Two guide posts carry an instrument's overhanging head. This part stiffens the 2 mm deck under them. Datum: midway between the posts; x right, y back.

- Posts at x = ±200, y = 0. Each tilts forward with 17 N m and has four M6 threads on a 34 mm radius, at 45 degrees, below the deck. A 50 mm column comes down round each post to the deck's underside.
- Side rails have M6 threads at x = ±283, y = -28 and 34.
- The front stirring shafts are 301 mm ahead; twist may lower them 0.5 mm.
- A gearmotor stands at x = 125, y = 0: 24 mm pilot, four M4 screws on a 35 mm radius, at 45 degrees, ±2 mm of belt adjustment along x.
- A 5 mm switch roller reaches the deck at x = 227.5, y = 0.
- M4 fixings: (82, 0), (256, 0), (30, -17), (30, 33), (242, 21), (257, 21), (-100, 9.2), (-239, -32).
- Room: 599 mm wide, y = -38.5 to 45.
- 200 a year.

Twist decides the thickness. Between a post's screws and the rail lie 59 mm of plate, 82 mm wide. At 12 mm thick, 17 N m turns it by about 0.0009 rad, which lowers the front shafts 0.27 mm. A 6 mm plate would twist eight times as much, about 2 mm, and fail.

I mill it from 6061-T6 plate, 586 x 82 x 12 mm. Everything is cut from one side, so the post, rail and motor positions share one setup. Aluminium keeps the weight down and takes the M4 threads directly, eight of them.

The column holes are 54 mm, 2 mm clear all round. The motor's pilot and screw holes are slots with 4 mm of travel, and a 22 x 12 mm window lets the switch roller through.

The part in build123d (millimetres):

```python
"""Lift bed. The origin is on its underside, 222 mm ahead of the brief's datum: the posts stand at y = 222."""

import math
from build123d import *

CUT = Mode.SUBTRACT
CLEAR = {3: 3.4, 4: 4.5, 5: 5.5, 6: 6.6}  # clearance holes


def circle(radius, angles, centre=(0, 0)):
    return [(centre[0] + radius * math.cos(math.radians(a)), centre[1] + radius * math.sin(math.radians(a))) for a in angles]


def about(centres, offsets):
    return [(x + u, y + v) for x, y in centres for u, v in offsets]


RAIL_X = 283
BULKHEAD_X = 40
BULKHEAD_SCREWS = [(BULKHEAD_X - 10, y) for y in (205, 255)]
COLUMN_X = 200
COLUMN_Y = 222
COLUMN_D = 50
COLUMNS = [(-COLUMN_X, COLUMN_Y), (COLUMN_X, COLUMN_Y)]
COLUMN_WAY = 54
BED_W, BED_FROM, BED_TO, BED_T = 586, 184, 266, 12
BED_SCREWS = [(s * RAIL_X, y) for s in (-1, 1) for y in (194, 256)]
FLANGE_SCREWS = circle(34, (45, 135, 225, 315))
GEARMOTOR_AT, GEARMOTOR_SCREWS, GEARMOTOR_PILOT = (COLUMN_X - 75, COLUMN_Y), circle(35, (45, 135, 225, 315)), 24
LIFT_TENSION = 4
GUARD_AT = (169, COLUMN_Y)
GUARD_L = 158
GUARD_SCREWS = about([GUARD_AT], [(s * (GUARD_L / 2 + 8), 0) for s in (-1, 1)])
ROLLER_X = -11.5
SWITCH_T = 10
SWITCH_REACH = 2.5 - ROLLER_X
LIMIT_X = COLUMN_X + COLUMN_D / 2 + SWITCH_REACH
LIMIT_Y = COLUMN_Y + SWITCH_T / 2
LIMIT_SCREWS = [(LIMIT_X + u, LIMIT_Y + 16) for u in (3, 18)]
ROLLER_WAY = (COLUMN_X + 26, COLUMN_Y, 22, 12)  # x, y, length, width
HOSE_D = 18
SUCTION_X = -255
LOOM_D = 4.4
LOOM_CLIP = (-100, COLUMN_Y)
HOSE_CLIP = (SUCTION_X, 190)
CLIP_EAR = 7
DECK_CLIP_SCREWS = [(LOOM_CLIP[0], LOOM_CLIP[1] + LOOM_D / 2 + CLIP_EAR), (HOSE_CLIP[0] + HOSE_D / 2 + CLIP_EAR, HOSE_CLIP[1])]
GEARMOTOR_SLOTS = [(GEARMOTOR_PILOT, [GEARMOTOR_AT]), (CLEAR[4], about([GEARMOTOR_AT], GEARMOTOR_SCREWS))]


def bed_threads():
    return GUARD_SCREWS + DECK_CLIP_SCREWS + BULKHEAD_SCREWS + LIMIT_SCREWS


with BuildPart() as bed:
    with BuildSketch():
        with Locations((0, (BED_FROM + BED_TO) / 2)):
            RectangleRounded(BED_W, BED_TO - BED_FROM, 4)
        for d, places in ((COLUMN_WAY, COLUMNS), (CLEAR[6], BED_SCREWS + about(COLUMNS, FLANGE_SCREWS)), (4, bed_threads())):
            with Locations(*places):
                Circle(d / 2, mode=CUT)
        for d, places in GEARMOTOR_SLOTS:
            with Locations(*places):
                SlotCenterToCenter(LIFT_TENSION, d, mode=CUT)
        with Locations(ROLLER_WAY[:2]):
            RectangleRounded(*ROLLER_WAY[2:], 5, mode=CUT)
    extrude(amount=BED_T)

result = bed.part
```
